This propeller drives 300 L/min of pool water upward against 8 kPa, at 2,800 rpm and with no more than 0.26 N·m, turning anticlockwise seen from above. It sits on an 8 mm shaft with two flats 6 mm apart; from its lower face as datum the shaft reaches 15 mm up and has an M4 thread in its end, a seal housing ends 5 mm below, a finger grille begins 34 mm above, and the duct round it has a 64 mm bore from 1 mm up. The owner takes it out upward with a screwdriver to clear hair and leaves, and 30,000 are needed a year.

The duct sets the diameter. At 61 mm the tips have 1.5 mm of clearance, which leaves room for the nylon's swelling and for sand. Between hub and tips 5 L/s flows at 1.8 m/s. A pitch of 56 mm gives 2.6 m/s at 2,800 rpm, so I allow about 30 % of slip.

It has three helical blades, each spanning 96 degrees. Together they cover 288 degrees, so none lies over the next, and the mould opens along the axis without slides. They are 2.2 mm thick measured along the axis. Glass-filled nylon keeps them stiff and tough when a twig hits.

The hub is about 14 mm across and 18 mm high. A drafted socket with two flats takes the torque, and one M4 screw through a 3 mm end wall holds it. The owner undoes that screw and lifts the propeller off.

The model, in CadQuery:

```python
"""Impeller."""

import math
import cadquery as cq

SHAFT_D, SHAFT_FLATS = 8, 6
IMPELLER_Z, PUMP_SHAFT_END, IMPELLER_R, IMPELLER_PITCH, BLADE_SPAN = 188, 203, 30.5, 56, 96


def slope(degrees):
    return math.tan(math.radians(degrees))


def post(height, d, draft):
    """An upright pin of diameter d at its foot, which narrows by the draft toward its top."""
    return cq.Workplane(obj=cq.Solid.makeCone(d / 2, d / 2 - height * slope(draft), height))


def flatted(z, grow=0.0):
    """The section of a motor shaft, with its two flats toward +x and -x."""
    r, x = SHAFT_D / 2 + grow, SHAFT_FLATS / 2 + grow
    y = math.sqrt(r * r - x * x)
    return (
        cq.Workplane("XY", origin=(0, 0, z))
        .moveTo(x, y)
        .threePointArc((0, r), (-x, y))
        .lineTo(-x, -y)
        .threePointArc((0, -r), (x, -y))
        .close()
        .val()
    )


def shaft_socket(mouth, floor):
    """A drafted socket for such a shaft."""
    wires = [flatted(mouth, 0.03 + (floor - mouth) * slope(0.55)), flatted(floor, 0.03)]
    return cq.Workplane(obj=cq.Solid.makeLoft(wires, True))


def around(count, body):
    shape = body.val()
    return cq.Workplane("XY").polarArray(0, 0, 360, count).eachpoint(lambda loc: shape.moved(loc))


def blade(r0, r1, below, above):
    """A left-handed helical blade, from below to above its middle surface. Turning anticlockwise, seen from above, it lifts the water."""
    wires = []
    for k in range(9):
        angle = BLADE_SPAN * k / 8
        z = 1.5 + IMPELLER_PITCH * angle / 360
        section = cq.Wire.makePolygon(
            [cq.Vector(r0, 0, z - below), cq.Vector(r1, 0, z - below), cq.Vector(r1, 0, z + above), cq.Vector(r0, 0, z + above)],
            close=True,
        )
        wires.append(section.rotate(cq.Vector(0, 0, 0), cq.Vector(0, 0, 1), -angle))
    return cq.Workplane(obj=cq.Solid.makeLoft(wires))


IMPELLER_HIGH = PUMP_SHAFT_END - IMPELLER_Z + 3

impeller = (
    post(IMPELLER_HIGH, 14.4, 0.52)
    .union(around(3, blade(6, 9, 20, 0).intersect(post(IMPELLER_HIGH, 14.6, -0.52))))  # under the blades the hub's draft is reversed
    .union(around(3, blade(6, IMPELLER_R, 1.1, 1.1)))
    .cut(shaft_socket(-1, PUMP_SHAFT_END - IMPELLER_Z))
    .cut(cq.Workplane("XY").circle(4.3 / 2).extrude(IMPELLER_HIGH))
)

result = impeller
```
